A toothed belt turns back at the end of a small actuator on this roller, teeth inward. The belt is 6 mm wide, with a 0.63 mm back and teeth 0.75 mm high. The root line between its teeth must run at a radius of 9.3 mm, as it does on the driving pulley. The roller turns on two 5 x 13 x 4 mm bearings. A loose ring, 10 mm across and 1 mm wide, separates their inner rings and has to stay near the axis while an M5 axle is pushed through. The belt loads the roller with up to 160 N at standstill and turns it at 333 rpm. The bracket's walls are 10.25 mm to either side of the belt's centre, but bossed out to 13.25 mm round the axle, where they face the roller. The rail's end is 20.5 mm from the axis. Yearly need: 500, for dry, dusty rooms.

The belt only has to turn round here, so a smooth track is enough and no teeth need cutting. The tooth tips ride on it: 2 x (9.3 - 0.75) gives a track of 17.1 mm. It is 6.6 mm wide, which leaves the belt 0.3 mm on each side. Flanges of 22 mm stand about 1 mm above the belt's back and keep it from climbing off.

I turn the roller from 6061-T6 bar and cut the track and both bearing seats in one chucking, so they run true to each other. The seats are 12.99 mm, a light press on the bearings, which carry 80 N each. Between them a 1 mm rib sets the bearings' distance. Its 10.3 mm bore keeps the loose ring within 0.15 mm of the axis, where the axle's tip can find it. The whole roller is 9 mm wide, flush with the bearings.

CAD program (CadQuery, mm):

```python
"""Idler."""

import math
import cadquery as cq

PITCH = 2
BELT_W = 6
TOOTH_H = 0.75
CORD_HEIGHT = 0.25
TEETH = 30
PITCH_R = TEETH * PITCH / (2 * math.pi)
PULLEY_D = round(2 * (PITCH_R - CORD_HEIGHT), 1)
PULLEY_W = BELT_W + 0.6  # between the flanges
IDLER_D = round(PULLEY_D - 2 * TOOTH_H, 1)  # the tooth tips ride on it, so both runs stay level
IDLER_FLANGE_D, IDLER_TRACK = 22, PULLEY_W
IDLER_SEAT = 12.99  # an N7 seat for 695 bearings
BUSH_D, BUSH_L = 10, 1  # DIN 988 shim ring between the inner rings
IDLER_RIB_D = BUSH_D + 0.3  # keeps the bush within 0.15 of the axis, where the axle's tip finds it
BEARING_695 = (5, 7.6, 13, 4)
IDLER_W = 2 * BEARING_695[3] + BUSH_L
EDGE, LEAD_IN = 0.2, 0.3


def turned(profile):
    """A solid of revolution about Z from its (radius, z) corners."""
    return cq.Workplane("XZ").polyline(profile).close().revolve(360, (0, 0, 0), (0, 1, 0))


def bearing_bore(seat, rib_d, rib_w, width):
    """Half of a bore with a seat at each end and a rib between them, from the middle outward."""
    return [(rib_d / 2, rib_w / 2), (seat / 2, rib_w / 2), (seat / 2, width / 2 - LEAD_IN), (seat / 2 + LEAD_IN, width / 2)]


def roller(half):
    return turned([*[(r, -z) for r, z in half], *reversed(half)])


rim, face, track = IDLER_FLANGE_D / 2, IDLER_W / 2, IDLER_TRACK / 2

result = roller([*bearing_bore(IDLER_SEAT, IDLER_RIB_D, BUSH_L, IDLER_W),
               (rim - EDGE, face), (rim, face - EDGE), (rim, track), (IDLER_D / 2, track)])
```
